Clamp the fixed axle of a robot's hub motor on to its swing arm, and stop the arm when the wheel hangs free. From the axle's centre, the axle's upper flat, 9 mm wide, lies 6 mm up; the arm's faces before and behind it lie 5.5 mm up and are 25 mm wide. Two M6 screws come up through the arm, 16 mm ahead and 16 mm behind, and end 18 mm up. The arm turns about a pivot 90 mm ahead and 28 mm down, and must stop after dropping 5°, on the edge of a base plate whose top is 4 mm up and which begins 65.7 mm ahead. There the stop takes 300 N at rest and 600 N in a fall. The motor twists the axle with up to 10 N m. An upright spring, 24 mm across, stands 48 mm behind. 2,000 a year.

Both jobs lie on one line above the axle, so one straight bar does them: 102 x 25 x 12 mm of 6061-T6, sawn from flat bar, with two tapped holes.

The cap bears on the axle's flat and stands 0.5 mm off the arm, so the screws squeeze the axle and not the arm. The motor's 10 N m pushes at the flat's edges with 10 / 0.009 = 1,110 N, which two M6 screws hold easily. Their threads use the full 12 mm, twice the screw's diameter, and the screws end flush.

The nose runs 76 mm ahead of the axle, 10 mm past the plate's edge, and lands there at 5°. By then the swing has carried the cap back, and the edge bears 68.5 mm ahead of the axle, measured along the cap. In a fall the section at the front screw carries 600 N x 52.5 mm on (25 − 6) x 12 mm, or 69 MPa, about a quarter of the yield strength. The rear end stops 26 mm behind the axle, 10 mm short of the spring.

The part in build123d (millimetres):

```python
"""Axle cap. Bears on the axle's upper flat, which is z = 0, 6 above the axle's centre; its nose, toward -x, reaches over the base plate, and ends the wheel's droop"""

from build123d import *

ARM_W = 25
CLAMP_L, CLAMP_T, CLAMP_PITCH, CAP_NOSE = 52, 12, 32, 76  # the cap's nose, ahead of the axle, is the droop stop

with BuildPart() as cap:
    with Locations((CLAMP_L / 2, 0, 0)):
        Box(CAP_NOSE + CLAMP_L / 2, ARM_W, CLAMP_T, align=(Align.MAX, Align.CENTER, Align.MIN))
    with GridLocations(CLAMP_PITCH, 0, 2, 1):
        Hole(6 / 2)  # tapped

result = cap.part
```
